A 14 kg drone lands on two of these and a tail fin; we need 300 a year. Each hangs under a boom, in the airflow of a 21 m/s cruise.

Datum: y aft from the nose, z up from the floor, x from the boom's centre, in mm. The boom tube, 30 across, runs fore and aft at z 188. From y 335 aft it lies in an oval saddle, half width/depth below the axis: y 335: 16.5/16.5; 355: 17.5/17.5; 380: 19/18.5; 420: 20/19; 520: 19.5/18. The saddle has a 10.2 socket from below at y 428, open up to the tube. The joint is glued.

Underneath goes a rubber sole, 5 thick, streamlined, 26 × 11, its front at y 402.

One leg may take the whole weight, 137 N, with 69 N sideways at the floor. Use is outdoors, from 0 to 40 °C.

The leg stands in the airstream, so it is a streamlined blade: 26 × 11 mm at the sole, 91 × 17 mm at z 150, and wider still where it meets the saddle. Printed PA12 gives that shape and its fitted top without a tool, and is tough enough for rough landings.

The sideways load decides the section. At z 125 the moment is 69 N × 125 mm = 8.6 N m. With 1.5 mm walls the section modulus is about 790 mm³, so the stress is near 11 MPa, a quarter of what PA12 bears.

It is hollow from z 8 to 150 and solid above, where it spreads into the joint. A 3 mm closed end backs the rubber; a 5 mm hole in it lets the powder out, and the sole covers it.

The top is cut to the saddle with 0.15 mm for glue. Above z 166 the leg's front edge turns upright, near y 338, so it meets the saddle about 3 mm behind the saddle's front end at y 335. If it flared on forward, it would pass that end and leave a step 1.5 mm long against it. That could keep the leg from seating: the printer's scatter over the 93 mm to the peg is about 0.3 mm in leg and saddle each, and the peg's play takes up only 0.1 mm. A 10 mm peg enters the socket, places the leg, and stops 0.5 mm short of the tube.

CAD program (FreeCAD, mm):

```python
"""Leg."""

import math
import FreeCAD as App
import Part
from FreeCAD import Vector

BOND = 0.15
SEAM = 0.5
ROUND = 0.552  # how square a section is: a true ellipse
HULL_WALL = 1.5
EDGE = 3
BOOM_Z = 188
ARM_D = 30  # the boom tube
SADDLE = [(335, 16.5, 16.5, 16.5), (355, 17.5, 22, 17.5), (380, 19, 29, 18.5), (420, 20, 37, 19), (520, 19.5, 37, 18), (585, 18, 35, 17.5), (612, 17, 27, 17), (634, 16.5, 17, 16.5)]
FOOT_T, FOOT_CHORD, FOOT_W, LEG_PEG = 5, 26, 10, 428
SOLE, POWDER_HOLE = 3, 5  # the rubber foot bears on a closed end
LEG = [(FOOT_T, 402, FOOT_CHORD, FOOT_W), (65, 387, 51, 12), (125, 370, 76, 14), (150, 358, 91, 16), (166, 339, 113, 18), (180, 339, 119, 20)]  # height, leading edge (at the top it stays behind the saddle's front end), chord, thickness, to which the 3 mm trailing edge adds about 1
PEG_D = 10


def blend(rows, at):
    """The row at `at`, on a smooth curve through rows that begin with their place."""
    k = max(i for i in range(len(rows) - 1) if i == 0 or rows[i][0] <= at)

    def slope(i):
        sides = [(a, b) for a, b in zip(rows, rows[1:]) if rows[i] in (a, b)]
        weights = [1 / (b[0] - a[0]) for a, b in sides]
        return [sum(w * w * (b[j] - a[j]) for w, (a, b) in zip(weights, sides)) / sum(weights) for j in range(len(rows[0]))]

    h = rows[k + 1][0] - rows[k][0]
    t = (at - rows[k][0]) / h
    return [(1 + 2 * t) * (1 - t) ** 2 * a + t * (1 - t) ** 2 * h * p + t * t * (3 - 2 * t) * b + t * t * (t - 1) * h * q
            for a, b, p, q in zip(rows[k], rows[k + 1], slope(k), slope(k + 1))]


def steps(a, b, count):
    return [a + (b - a) * k / count for k in range(count + 1)]


def bezier(*poles):
    curve = Part.BezierCurve()
    curve.setPoles([Vector(*p) for p in poles])
    return curve.toShape()


def arch(y, w, h):
    """Half a section, from +w over h to -w."""
    return [bezier((w, y, 0), (w, y, h * ROUND), (w * ROUND, y, h), (0, y, h)),
            bezier((0, y, h), (-w * ROUND, y, h), (-w, y, h * ROUND), (-w, y, 0))]


def oval(y, w, top, depth):
    return Part.Wire(arch(y, w, top) + arch(y, -w, -depth))


def foil_point(q, chord, thick, inset=0.0):
    """A four-digit NACA section: q runs from -1 under the trailing edge, through 0 at the nose, to 1 above it."""
    def outside(q):
        s = q * q
        half = 5 * thick * (0.2969 * abs(q) - 0.126 * s - 0.3516 * s ** 2 + 0.2843 * s ** 3 - 0.1036 * s ** 4) + EDGE / 2 * s
        return s * chord, math.copysign(half, q)
    (x, y), (x0, y0), (x1, y1) = outside(q), outside(q - 1e-5), outside(q + 1e-5)
    run = math.hypot(x1 - x0, y1 - y0)
    return x + inset * (y1 - y0) / run, y - inset * (x1 - x0) / run


def foil(z, lead, chord, thick, inset=0.0):
    """A closed level section with its nose at y = lead. An inset one ends where its two sides near each other."""
    end = math.sqrt(1 - max(inset + 0.4 - EDGE / 2, 0) / thick) if inset > 0 else 1
    qs = steps(-end, end, round(28 * end))
    points = []
    for q in qs:
        x, y = foil_point(q, chord, thick, inset)
        points.append(Vector(-y, lead + x, z))
    curve = Part.BSplineCurve()
    curve.interpolate(Points=points, Parameters=steps(0, 1, len(qs) - 1))
    return Part.Wire([curve.toShape(), Part.LineSegment(points[-1], points[0]).toShape()])


def loft(wires):
    """A smooth solid through the wires, of degree 8 at most."""
    return Part.makeLoft(wires, True, False, False, 8)


def strut(rows, start, end, inset=0.0):
    """A leg or fin, through level sections."""
    return loft([foil(*blend(rows, at), inset) for at in steps(start, end, 14)])


def saddle_body(inset=0.0):
    rows = [blend(SADDLE, y) for y in steps(SADDLE[0][0], SADDLE[-1][0], 20)]
    return loft([oval(y, *(size - inset for size in sizes)) for y, *sizes in rows])


def peg(y, d, low, high):
    """A cylinder along z."""
    return Part.makeCylinder(d / 2, high - low, Vector(0, y, low))


leg = strut(LEG, LEG[0][0], LEG[-1][0])
leg = leg.cut(strut(LEG, FOOT_T + SOLE, LEG[-3][0], HULL_WALL))
leg = leg.cut(peg(LEG[0][1] + FOOT_CHORD / 3, POWDER_HOLE, FOOT_T - 1, FOOT_T + SOLE + 1))
leg = leg.cut(saddle_body(-BOND).translated(Vector(0, 0, BOOM_Z)))
leg = leg.fuse(peg(LEG_PEG, PEG_D, BOOM_Z - 22, BOOM_Z - ARM_D / 2 - SEAM))

result = leg
Part.show(result)
```
